Six flat motor coils are soldered to a circuit board and then cast in epoxy. This part sets their spacing and holds the liquid epoxy until it cures; it stays in the motor.

- Coils: 18.7 × 38 mm, 6.5 mm high, ends rounded at 8.5 mm, in a row at 19.0 mm.
- Solder joints lie in the eye of each coil and beside one end, and must stay open to the iron.
- The epoxy covers the coils by 0.3 mm.
- Board: 140 × 41 mm, 1.6 mm thick, with 2.2 mm locating holes at (−59.5, 0) and (59.5, −8) from its centre. Screw heads of 5.7 mm sit at x = ±65.5 mm.
- Strong magnets pass 0.6 mm above at up to 300 mm/s.
- 400 a year.

Metal beside passing magnets would brake them with eddy currents, so this is plastic. Its narrow points between the coils and the modest number suit resin printing, without a mould.

The frame is 123 × 41 mm, which stays 1.1 mm clear of the screw heads. It is 6.8 mm high, so epoxy filled level with its rim covers the coils by 0.3 mm. Along one long side, nests 5 mm deep take the round coil ends with 0.2 mm of play and set the spacing. The rest of the window is one open space, which leaves the solder joints free and lets the epoxy flow between all six coils.

Two 2 mm pegs enter the board by 1.2 mm and do not come through its back. One is 8 mm off the centre line, so the frame cannot go on the wrong way round. The pegs only locate it: a thin, unbroken line of glue joins the frame to the board before the coils go in, or the liquid epoxy would run out under it. It is printed with the pegs upward and the flat rim down.

The model, in FreeCAD:

```python
"""Coil frame."""

import FreeCAD as App
import Part
from FreeCAD import Vector

POLE = 14.25
COIL_W = 18.7
COIL_L = 38
COIL_H = 6.5
COIL_R = 8.5
COIL_ROW = [POLE * 4 / 3 * (i - 2.5) for i in range(6)]
FRAME_L = 123
POTTING_L = 115.5
POTTING_SKIN = 0.3
COIL_PLAY, NEST_DEPTH, PEG, PEGS = 0.2, 5, (2, 1.2), [(-59.5, 0), (59.5, -8)]
COIL_BOARD = (140, 41)


def patch(x0, x1, y0, y1, r):
    box = Part.makeBox(x1 - x0, y1 - y0, COIL_H + POTTING_SKIN, Vector(x0, y0, 0))
    return box.makeFillet(r, [e for e in box.Edges if e.BoundBox.ZLength > 1])


def coil_window():
    """A nest for the round end of each coil, and room for the solder joints at the other."""
    half = COIL_L / 2 + COIL_PLAY
    window = patch(-POTTING_L / 2, POTTING_L / 2, -half, half - NEST_DEPTH, 1)
    # The nests start at mid-length, inside the room for the joints
    w = COIL_W / 2 + COIL_PLAY
    nests = [patch(u - w, u + w, 0, half, COIL_R + COIL_PLAY) for u in COIL_ROW]
    return window.multiFuse(nests).removeSplitter()


window = coil_window()
frame = patch(-FRAME_L / 2, FRAME_L / 2, -COIL_BOARD[1] / 2, COIL_BOARD[1] / 2, 2)
frame = frame.cut(window)
pegs = [Part.makeCylinder(PEG[0] / 2, PEG[1], Vector(x, y, -PEG[1])) for x, y in PEGS]
frame = frame.multiFuse(pegs).removeSplitter()

result = frame
Part.show(result)
```
